Sealed upright housing for the lamps of an infrared bottle gauge; 40 a year, damp hall.
- Datum: belt-side face x 0, lower end z 0, column centre plane y 0. Front y −42, back y 46.
- x 0: 32 beams, 10 apart, about y −22, z 183; window 324 x 14 x 2. Bezel: M3 at y −8, z 18, 183, 348.
- Inside: 12 thick lamp frame on that wall, M4 at y −8, z 33, 133, 233, 333; 4 mm dowels at y 20, z 63, 303. Boards reach x 78, z 22 to 423.
- Top, z 460: bridge, M6 at x 29, 63, y −24, 28; 6 mm dowels at x 16, 76, y 2; wires between.
- x 92: carriage, M4 at y ±28, z 318, 428; 62 N m.
- Back: cross member, M4 at x 5, z 381, 403.
- Front: flat cover, M3 at x 3.5, 88.5, z 8, 119, 240, 341, 452.

Five of the six faces carry interfaces, and lamps and bridge must stay true to each other. I mill the arm from one 6061 bar; a welded box could warp and leak.

A pocket 72 x 438 mm, 80 mm deep, opens to the front. It leaves 10 mm side walls, an 8 mm back and a 12 mm roof for the M6 threads. Its 12 mm corners admit a stout cutter at that depth.

The window lies in a recess 2.2 mm deep. The light slot behind it is 318 x 7 mm, which leaves a 3 mm ledge at the ends and 3.5 mm along the sides for bonding.

Grooves 1.5 mm deep around the pocket and on the top squeeze a 2 mm O-ring by a quarter. Cover screws sit outside the seal.

The carriage's threads are blind: drilled 8.5 mm into a 10 mm wall. If they took the moment alone, each would carry 62 / 0.11 / 2 = 280 N.

The model, in build123d:

```python
"""Emitter arm."""

from functools import cache
from build123d import *

UP = (0, 0, 1)
RIGHT, LEFT = (1, 0, 0), (-1, 0, 0)
BACK, FRONT = (0, 1, 0), (0, -1, 0)
PITCH = {3: 0.5, 4: 0.7, 5: 0.8, 6: 1, 8: 1.25, 10: 1.5, 16: 2}
CLEAR = {3: 3.4, 4: 4.5, 5: 5.5, 6: 6.6, 8: 9, 10: 11}
DOWEL_TIGHT = -0.02
CARRIAGE_SCREWS = [(y, z) for y in (-28, 28) for z in (1240, 1350)]  # into the emitter arm
GAP, ARM, ARM_L, HEAD_Z = 430, 92, 460, 922
HEAD_W = GAP + 2 * ARM
BRIDGE_H = 92
HEAD_FRONT, HEAD_BACK = -42, 46
HEAD_MID = (HEAD_FRONT + HEAD_BACK) / 2
WALL, BACK_WALL, ARM_ROOF, BRIDGE_ROOF, POCKET_R = 10, 8, 12, 18, 12
GROOVE = (2.8, 1.5)
SEAL_OUT = 2.6
COVER_EDGE = 3.5
ARM_COVER_SCREWS = [(x, z) for x in (COVER_EDGE, ARM - COVER_EDGE) for z in (8, 119, 240, 341, 452)]  # uneven, so that the cover fits one way up only
JOINT_SCREWS = [(ARM / 2 + dx, HEAD_MID + dy) for dx in (-17, 17) for dy in (-26, 26)]
JOINT_DOWELS = [(ARM / 2 + dx, HEAD_MID) for dx in (-30, 30)]
PASSAGE_D, JOINT_RING = 22, 74  # wire passage, and the middle of the O-ring that takes in passage and screws
CROSS_Z = 1292
CROSS_SCREWS = (11, 33)
BEAM_MID = 1105
BEAM_Y = -22
BEZEL_SCREW_Z = (-165, 0, 165)  # in blind holes: the bezel comes off, and the window is wiped, with the head still sealed
FRAME_SCREW_Y, FRAME_SCREW_Z, FRAME_SCREW_SINK = -8, (-150, -50, 50, 150), (8.5, 2.3)  # sunk under the bezel
FRAME_DOWEL_Y, FRAME_DOWEL_Z = 20, (-120, 120)  # pressed through the wall with sealant
RECESS = (15, 340, 2.2)
LIGHT_SLOT = (7, 318)


def at(origin, z=UP, x=None):
    return Location(Plane(origin, x_dir=x, z_dir=z))


def block(xs, ys, zs, mode=Mode.ADD):
    with Locations((min(xs), min(ys), min(zs))):
        Box(*(abs(b - a) for a, b in (xs, ys, zs)), align=Align.MIN, mode=mode)


def holes(mouths, way, d, depth):
    """way points out of the face."""
    with Locations(*[at(p, way) for p in mouths]):
        Cylinder(d / 2, depth, align=(Align.CENTER, Align.CENTER, Align.MAX), mode=Mode.SUBTRACT)


def blind_threads(mouths, way, d, depth):
    """The drilled hole runs two pitches past the thread."""
    holes(mouths, way, d, depth)
    holes(mouths, way, round(d - PITCH[d], 1), depth + 2 * PITCH[d])


def lead_in(mouths, way, d, size=0.4):
    with Locations(*[at(p, way) for p in mouths]):
        Cone(d / 2, d / 2 + size, size, align=(Align.CENTER, Align.CENTER, Align.MAX), mode=Mode.SUBTRACT)


def pocket(centre, way, x, w, h, r, depth):
    with BuildSketch(Plane(centre, x_dir=x, z_dir=way), mode=Mode.PRIVATE) as s:
        SlotOverall(w, h) if 2 * r == h else RectangleRounded(w, h, r)
    extrude(s.sketch, depth, dir=-Vector(way), mode=Mode.SUBTRACT)


def groove(centre, way, x, w, h, r):
    """An O-ring's groove, about a rounded rectangle or a circle."""
    with BuildSketch(Plane(centre, x_dir=x, z_dir=way), mode=Mode.PRIVATE) as s:
        for grow, mode in ((GROOVE[0], Mode.ADD), (-GROOVE[0], Mode.SUBTRACT)):
            Circle(r + grow / 2, mode=mode) if 2 * r == w else RectangleRounded(w + grow, h + grow, r + grow / 2, mode=mode)
    extrude(s.sketch, GROOVE[1], dir=-Vector(way), mode=Mode.SUBTRACT)


def on(points, z):
    return [(x, y, z) for x, y in points]


HEAD_D = HEAD_BACK - HEAD_FRONT
ARM_ROOM = (ARM - 2 * WALL, ARM_L - WALL - ARM_ROOF)
ARM_ROOM_Z = WALL + ARM_ROOM[1] / 2
BRIDGE_ROOM = (HEAD_W - 2 * WALL, BRIDGE_H - WALL - BRIDGE_ROOF)
OPTICS_Z = BEAM_MID - HEAD_Z
ARM_SEAL, BRIDGE_SEAL = ((w + 2 * SEAL_OUT, h + 2 * SEAL_OUT, POCKET_R + SEAL_OUT) for w, h in (ARM_ROOM, BRIDGE_ROOM))
JOINT_SEAL = (JOINT_RING, JOINT_RING, JOINT_RING / 2)


def arm():
    """x = 0 is the face toward the belt, z = 0 the lower end."""
    block((0, ARM), (HEAD_FRONT, HEAD_BACK), (0, ARM_L))
    pocket((ARM / 2, HEAD_FRONT, ARM_ROOM_Z), FRONT, RIGHT, *ARM_ROOM, POCKET_R, HEAD_D - BACK_WALL)
    groove((ARM / 2, HEAD_FRONT, ARM_ROOM_Z), FRONT, RIGHT, *ARM_SEAL)
    blind_threads([(x, HEAD_FRONT, z) for x, z in ARM_COVER_SCREWS], FRONT, 3, 6.5)
    pocket((0, BEAM_Y, OPTICS_Z), LEFT, UP, RECESS[1], RECESS[0], RECESS[0] / 2, RECESS[2])
    pocket((0, BEAM_Y, OPTICS_Z), LEFT, UP, LIGHT_SLOT[1], LIGHT_SLOT[0], LIGHT_SLOT[0] / 2, WALL)
    holes([(0, FRAME_SCREW_Y, OPTICS_Z + z) for z in FRAME_SCREW_Z], LEFT, CLEAR[4], WALL)
    holes([(0, FRAME_SCREW_Y, OPTICS_Z + z) for z in FRAME_SCREW_Z], LEFT, *FRAME_SCREW_SINK)
    blind_threads([(0, FRAME_SCREW_Y, OPTICS_Z + z) for z in BEZEL_SCREW_Z], LEFT, 3, 7)
    holes([(0, FRAME_DOWEL_Y, OPTICS_Z + z) for z in FRAME_DOWEL_Z], LEFT, 4 + DOWEL_TIGHT, WALL)
    blind_threads([(WALL / 2, HEAD_BACK, CROSS_Z + z - HEAD_Z) for z in CROSS_SCREWS], BACK, 4, 12)
    holes(on(JOINT_SCREWS, ARM_L), UP, 6, ARM_ROOF)
    holes(on(JOINT_DOWELS, ARM_L), UP, 6 + DOWEL_TIGHT, 8)
    lead_in(on(JOINT_DOWELS, ARM_L), UP, 6 + DOWEL_TIGHT)
    holes([(ARM / 2, HEAD_MID, ARM_L)], UP, PASSAGE_D, ARM_ROOF)
    groove((ARM / 2, HEAD_MID, ARM_L), UP, RIGHT, *JOINT_SEAL)


@cache
def make_emitter_arm():
    with BuildPart() as p:
        arm()
        blind_threads([(ARM, y, z - HEAD_Z) for y, z in CARRIAGE_SCREWS], RIGHT, 4, 7.1)
    return p.part


result = make_emitter_arm()
```
